The base plate of a driverless pallet stacker joins mast, legs and lift rams, and leaves the wheels room to turn. From the centre line and the mast's front (x rearward, mm): rails of 46 × 107 section have their outer faces at ±302 and run from x = 2 to 109, with carriage brackets moving beside them in to ±223; 120 wide legs, tops 75 above the floor, lie below at ±241, back to x = 150; rams with M10 threads in their feet push down with up to 19 kN at x = 52, ±350. The drive wheel sweeps a radius of 124 round x = 233, the casters 88 round x = 277, ±226. Scanners 80 square pass through at x = 55 on the centre line and x = 184, ±317, and look out 67 above the floor. Their brackets take two M5 screws each, 44 apart, at x = 126 for the outer scanners and y = −58 for the middle one. Two charging shoes hang below the plate at x = 45, ±100, each on two M6 screws 74 apart across the truck, with its cable lug in a 48 mm hole. A draw-wire encoder stands on top at x = 55, y = 180, on two M5 screws 68 apart along the truck. The forks' cables come down at x = 6, ±180. The carriage passes at x = −6; the truck may reach x = 460 and ±500. Needed: 200 a year.

The rams load the plate outside its supports. Each stands 48 mm outside its rail, so 19 kN × 48 mm bends the plate where it meets the rail; over the 91 mm of 31.75 mm plate that the notch's corner relief leaves against the rail, that is about 60 MPa. S355 plate is flame-cut, as most of the outline only has to clear wheels and scanners.

The rails need more accuracy. Two notches, 91 mm wide and open to the front, are milled in one set-up through two jig holes a side. They hold rail and carriage bracket together, with 1 mm beside the rail for its gauge and round reliefs in the corners, so that the rail seats squarely.

One opening joins the drive wheel's and both casters' sweeps and leaves a 28 mm strip at the rear, about 22 mm at its corners. The rams' screws are countersunk from below, because a head there would stand in the scan. The plate is 830 mm wide, with flanks drawn in at 24° behind x = 138.

CAD program (FreeCAD, mm):

```python
"""Deck. x and y are the brief's; z = 0 is the plate's underside, 75 above the floor."""

import math
import FreeCAD as App
import Part
from FreeCAD import Vector

T13 = 12.7
T32 = 31.75
PITCH = {3: 0.5, 4: 0.7, 5: 0.8, 6: 1, 8: 1.25, 10: 1.5, 12: 1.75, 16: 2}
CLEAR = {3: 3.4, 4: 4.5, 5: 5.5, 6: 6.6, 8: 9, 10: 11, 12: 13.5}
SIDES = (-1, 1)
RELIEF_D = 16  # in the corners of milled notches
LEG_Y = 241
DECK_FRONT, DECK_HALF, DECK_CREASE, DECK_REAR, DECK_R = -3, 415, 138, 393, 150
DECK_JIG_HOLES = [(x, s * 160) for x in (30, 75) for s in SIDES]  # hold the deck on the mill and in the welding jig
FACET = 24  # plan angle of the flanks
MAST_X = 55.5
RAIL_Y = 256
RAIL_DEEP = 107
RAIL_W = 46
RAIL_REAR = MAST_X + RAIL_DEEP / 2
RAIL_OUT = RAIL_Y + RAIL_W
RAIL_GAP = 1
TIE_EAR_Y = 212
FORK_Y, FORK_W, FORK_WEB = LEG_Y, 156, T13
CONDUIT_D = 8
CONDUIT_Y = FORK_Y - FORK_W / 2 + FORK_WEB + CONDUIT_D / 2
RAM_X = 52
RAM_Y = 350
RAM_SINK = 22.4  # ISO 10642 M10
DRIVE_X = 233
SWEEP_R = 124
CASTER_X = 275
CASTER_Y = 226
CASTER_ROOM = 88
ROOM_X = CASTER_X + 2  # the wheel swings back as it rises
SAFETY_SCANNERS = [(184, -317, 0), (184, 317, 0), (55, 0, 90)]  # x, y and the turn of the bracket
SAFETY_SIZE = 80
SAFETY_R = 20
SAFETY_FOOT_SCREWS = [(-58, s * 22) for s in SIDES]
SHOE_X = 45
SHOE_Y = 100
INSULATOR_SCREW = 37
WIRE_X, WIRE_Y = 55, 180


def sin(a):
    return math.sin(math.radians(a))


def cos(a):
    return math.cos(math.radians(a))


def tan(a):
    return math.tan(math.radians(a))


def mirrored(half):
    """An outline from its half at +y."""
    return [(x, -y, *r) for x, y, *r in half] + half[::-1]


def outline(*points):
    """A closed face through (x, y) or (x, y, corner radius)."""
    corners = []
    for before, point, after in zip(points[-1:] + points, points, points[1:] + points[:1]):
        p, r = Vector(point[0], point[1], 0), point[2] if len(point) > 2 else 0
        if not r:
            corners.append((p, None, p))
            continue
        a = (Vector(before[0], before[1], 0) - p).normalize()
        b = (Vector(after[0], after[1], 0) - p).normalize()
        half = math.degrees(a.getAngle(b)) / 2
        corners.append((p + a * (r / tan(half)), p + (a + b).normalize() * (r / sin(half) - r), p + b * (r / tan(half))))
    edges = []
    for (start, middle, end), (following, _, _) in zip(corners, corners[1:] + corners[:1]):
        if middle is not None:
            edges.append(Part.Arc(start, middle, end).toShape())
        if (following - end).Length > 1e-6:
            edges.append(Part.LineSegment(end, following).toShape())
    return Part.Face(Part.Wire(edges))


def rectangle(x0, x1, y0, y1, r=0):
    return outline((x0, y0, r), (x1, y0, r), (x1, y1, r), (x0, y1, r))


def disc(x, y, r):
    return Part.Face(Part.Wire(Part.Circle(Vector(x, y, 0), Vector(0, 0, 1), r).toShape()))


def notch(x, y, width, depth):
    """A milled notch that opens toward -x from its seat at x, with both corners relieved sideways."""
    reliefs = [disc(x - RELIEF_D / 2, y + s * width / 2, RELIEF_D / 2) for s in SIDES]
    return [rectangle(x - depth, x, y - width / 2, y + width / 2)] + reliefs


def tapped(m, depth, points, z, into):
    """Blind threads from the face at z, drilled three pitches deeper."""
    core, drilled = (m - PITCH[m]) / 2, depth + 3 * PITCH[m]
    tools = []
    for x, y in points:
        p = Vector(x, y, z)
        thread = Part.makeCylinder(m / 2, depth, p, into)
        drill = Part.makeCylinder(core, drilled, p, into)
        tip = Part.makeCone(core, 0, core / tan(59), p + into * drilled, into)
        tools.append(thread.multiFuse([drill, tip]).removeSplitter())
    return tools


UP = Vector(0, 0, 1)
DOWN = Vector(0, 0, -1)
RAIL_NOTCH_Y, RAIL_NOTCH = (RAIL_OUT + RAIL_GAP + TIE_EAR_Y) / 2, (RAIL_OUT + RAIL_GAP - TIE_EAR_Y, RAIL_REAR - DECK_FRONT)
SAFETY_DECK_SCREWS = [(x + u * cos(a) - v * sin(a), y + u * sin(a) + v * cos(a)) for x, y, a in SAFETY_SCANNERS for u, v in SAFETY_FOOT_SCREWS]
WIRE_SCREWS = [(WIRE_X + s * 34, WIRE_Y) for s in SIDES]
INSULATOR_SCREWS = [(SHOE_X, s * SHOE_Y + y) for s in SIDES for y in (-INSULATOR_SCREW, INSULATOR_SCREW)]

crease = (DECK_CREASE, DECK_HALF)
corner = (DECK_REAR, DECK_HALF - (DECK_REAR - DECK_CREASE) * tan(FACET))
plan = outline(*mirrored([(DECK_FRONT, DECK_HALF, 3), (*crease, 10), (*corner, DECK_R)]))

openings = []
for s in SIDES:
    openings += notch(RAIL_REAR, s * RAIL_NOTCH_Y, *RAIL_NOTCH)  # rails and roller brackets reach down to the legs
    openings.append(rectangle(DECK_FRONT - 10, 12, s * (CONDUIT_Y - 10), s * RAIL_Y, 4))  # and so do the forks' cables

# room for the wheels to swivel and for the scanners, all in one opening
openings.append(disc(DRIVE_X, 0, SWEEP_R))
openings += [disc(ROOM_X, s * CASTER_Y, CASTER_ROOM) for s in SIDES]
openings.append(rectangle(DRIVE_X, ROOM_X + CASTER_ROOM, -CASTER_Y, CASTER_Y))
room = SAFETY_SIZE / 2 + 2
for x, y, _ in SAFETY_SCANNERS:
    openings.append(rectangle(x - room, x + room, y - room, y + room, SAFETY_R))
openings.append(rectangle(MAST_X, DRIVE_X, -SAFETY_R, SAFETY_R))
for x, y, _ in SAFETY_SCANNERS[:2]:
    openings.append(rectangle(ROOM_X - CASTER_ROOM + 2, x + room, math.copysign(CASTER_Y, y), y))

openings += [disc(SHOE_X, s * SHOE_Y, 24) for s in SIDES]
deck = plan.cut(openings).Faces[0].extrude(Vector(0, 0, T32)).removeSplitter()

tools = []
for s in SIDES:  # the rams' screws lie flush, out of the scan
    p = Vector(RAM_X, s * RAM_Y, 0)
    sink = Part.makeCone(RAM_SINK / 2, CLEAR[10] / 2, (RAM_SINK - CLEAR[10]) / 2, p)
    tools.append(Part.makeCylinder(CLEAR[10] / 2, T32 + 1, p).fuse(sink).removeSplitter())
tools += [Part.makeCylinder(CLEAR[8] / 2, T32 + 2, Vector(x, y, -1)) for x, y in DECK_JIG_HOLES]
tools += tapped(5, 10, WIRE_SCREWS + SAFETY_DECK_SCREWS, T32, DOWN)
tools += tapped(6, 12, INSULATOR_SCREWS, 0, UP)

result = deck.cut(tools).removeSplitter()
Part.show(result)
```
